This part stops a spinning star-shaped wheel in a robot joint's brake. Heights are from the star's underside, positive toward the solenoid.

- Star: 1.5 mm thick; its spoke tips pass 4.4 mm from this part's axis.
- Brake off: a solenoid pushes on the middle of the top and holds it 0.7 mm below the star. Brake on: a spring lifts it 3 mm.
- Spring: 8 mm outside, 6.8 mm inside. It stands on a ledge at z = −11.2 and is 8 mm high with the brake off.
- Housing: a blind 6 mm bore from that ledge down to z = −46.7. Above z = −9.2 there is a 15 mm round recess.
- A spoke may strike sideways at full speed, with an estimated 790 N.
- It must move freely, without trapping air. Dry and enclosed.
- Yearly need: 9,000.

A stiff pin would make the blow harder, so I use the depth of the bore to make it springy. Only the lowest 15 mm is a guide, 5.95 mm in diameter. Above it a 27 mm neck tapers to 4 mm under the head and is free to bend; with the brake on, it stands 0.6 mm clear at the bore's mouth.

The worst section is the top of the guide, 28 mm below the blow: 790 × 28 / (π × 5.95³ / 32) = 1,070 MPa. That calls for 42CrMo4, turned from bar, hardened to about 50 HRC and ground on the guide. The blow itself is still to be tested.

The head is 14 mm across, for a 2.6 mm hold on the spokes, and 2.5 mm thick, so with the brake on it covers the star's full thickness. The spring pushes under it. A radius of 0.6 mm joins neck and head. A flat along the guide, 0.28 mm deep, lets air out of the blind bore.

CAD program (FreeCAD, mm):

```python
"""Large brake pin. Guided at its foot. The long tapered neck is the spring that takes the star's blow, and a flat vents the guide.
The pin is drawn from z = 0 at its foot, which lies 45.2 below the star's underside with the brake off; its head points toward the solenoid."""

import math

import FreeCAD as App
import Part
from FreeCAD import Vector

EDGE = 0.3
PIN_PLAY, PIN_VENT, PIN_ROOT_R, PIN_HEAD_T = 0.05, 0.3, 0.6, 2.5
PIN_D, PIN_GUIDE, PIN_NECK_D, PIN_NECK, PIN_HEAD_D = 6, 15, 4, 27, 14


def brake_pin_section():
    """Half section of the pin in the XZ plane."""
    guide, head = (PIN_D - PIN_PLAY) / 2, PIN_GUIDE + PIN_NECK
    neck_r, head_r, top = PIN_NECK_D / 2, PIN_HEAD_D / 2, head + PIN_HEAD_T

    # Root radius between the tapered neck and the head
    angle = math.atan2(PIN_NECK, guide - neck_r)
    tangent = PIN_ROOT_R / math.tan(angle / 2)
    root_start = Vector(neck_r + tangent * math.cos(angle), 0, head - tangent * math.sin(angle))
    root_end = Vector(neck_r + tangent, 0, head)
    centre = Vector(neck_r + tangent, 0, head - PIN_ROOT_R)
    to_corner = (Vector(neck_r, 0, head) - centre).normalize()
    root = Part.Arc(root_start, centre + to_corner * PIN_ROOT_R, root_end).toShape()

    outline = Part.makePolygon([
        root_end,
        Vector(head_r, 0, head),
        Vector(head_r, 0, top - 0.1),
        Vector(head_r - 0.1, 0, top),
        Vector(0, 0, top),
        Vector(0, 0, 0),
        Vector(guide - EDGE, 0, 0),
        Vector(guide, 0, EDGE),
        Vector(guide, 0, PIN_GUIDE),
        root_start,
    ])
    return Part.Face(Part.Wire(outline.Edges + [root]))


pin = brake_pin_section().revolve(Vector(0, 0, 0), Vector(0, 0, 1), 360)
vent = Part.makeBox(1, PIN_D, PIN_GUIDE + PIN_NECK / 2, Vector(PIN_D / 2 - PIN_VENT, -PIN_D / 2, 0))

result = pin.cut(vent)
Part.show(result)
```
